Four posts hold the two plates of a steered axle apart, and also stop the steering.

- The plates are 8 mm thick with 124 mm between them. Each post sits in two facing reamed holes of 12 mm.
- The posts must line the plates up, because the wheels' king pins turn in bushes in both.
- At full lock the pitman arm's flank comes to rest 12.5 mm from the post's axis, and must be stopped there. It strikes 34 mm below the upper plate, with a lever of 63 mm about the steering axis and up to 80 N m.
- The axle comes apart for service from above and below.
- 96 a year.

The stop load comes first: 80 N m / 0.063 m = 1.27 kN. Taken as a beam on two supports, the post sees 1,270 × 34 × 90 / 124 = 31 N m. The arm's resting place asks for a diameter of 25 mm, and that gives 20 MPa. Aluminium is ample.

Each post is turned from drawn bar. The shoulders are 124 mm apart and set the gap. Beyond them, pilots of 11.96 mm enter the reamed holes with 0.04 mm of play and so line up the plates. The pilots are 6 mm long in 8 mm plates, so the screw's washer clamps the plate and never the pilot.

Both ends are tapped M8, 22 mm deep, because aluminium threads want length. The core holes end about 20 mm inside the shoulders, short of the middle of the arm's contact.

The model, in build123d:

```python
"""Axle post."""

import math
from build123d import *

UP = (0, 0, 1)
DOWN = (0, 0, -1)
HANGING = (Align.CENTER, Align.CENTER, Align.MAX)
PITCH = {3: 0.5, 4: 0.7, 5: 0.8, 6: 1, 8: 1.25, 10: 1.5, 20: 2.5}
LEAD_IN = 0.5


def facing(at, way=UP):
    """A place whose z axis points that way; a screw there has its head on that side."""
    return Plane(at, z_dir=way).location


def core(d):
    """The stock drill for a thread."""
    return math.ceil(10 * (d - PITCH[d]) - 0.01) / 10


def within(frames, places):
    return [frame * place for frame in frames for place in places]


AXLE_GAP = 124
AXLE_POST_D = 25
POST_PILOT = 12
POST_PILOT_L = 6
POST_THREAD = 22
AXLE_POST = [(POST_PILOT - 0.04, -AXLE_GAP / 2 - POST_PILOT_L, -AXLE_GAP / 2), (AXLE_POST_D, -AXLE_GAP / 2, AXLE_GAP / 2), (POST_PILOT - 0.04, AXLE_GAP / 2, AXLE_GAP / 2 + POST_PILOT_L)]


def drill(places, d, depth, start=0):
    """Holes into the work at each place, beginning so far below it."""
    with Locations(*within(places, [Pos(0, 0, -start)])):
        Cylinder(d / 2, depth, align=HANGING, mode=Mode.SUBTRACT)


def tap_blind(places, d, depth, start=0):
    """Tapped holes with three pitches of core hole below the thread."""
    drill(places, d, depth, start)
    drill(places, core(d), depth + 3 * PITCH[d], start)


def contour(rows, inside=False, lead_in=LEAD_IN):
    """The corners (r, z) of a turned profile, with a chamfer on each edge that stands out."""
    points, way = [], -1 if inside else 1
    for k, (d, low, high) in enumerate(rows):
        for z, other, into in ((low, k - 1, 1), (high, k + 1, -1)):
            step = way * (d - rows[other][0]) / 2 if 0 <= other < len(rows) else math.inf
            size = min(lead_in, step / 2)
            points += [(d / 2 - way * size, z), (d / 2, z + into * size)][::into] if step > 0 else [(d / 2, z)]
    return points


def turned(outside, inside=None, lead_in=LEAD_IN):
    """The half section of a turned piece, to revolve about z."""
    bore = contour(inside, True, lead_in) if inside else [(0, outside[0][1]), (0, outside[-1][2])]
    with BuildSketch(Plane.XZ) as half:
        Polygon(*contour(outside, False, lead_in), *bore[::-1], align=None)
    return half.sketch


rows = AXLE_POST
d = 8
depth = POST_THREAD

with BuildPart() as post:
    revolve(turned(rows), Axis.Z)
    tap_blind([facing((0, 0, rows[0][1]), DOWN), facing((0, 0, rows[-1][2]))], d, depth)

result = post.part
```
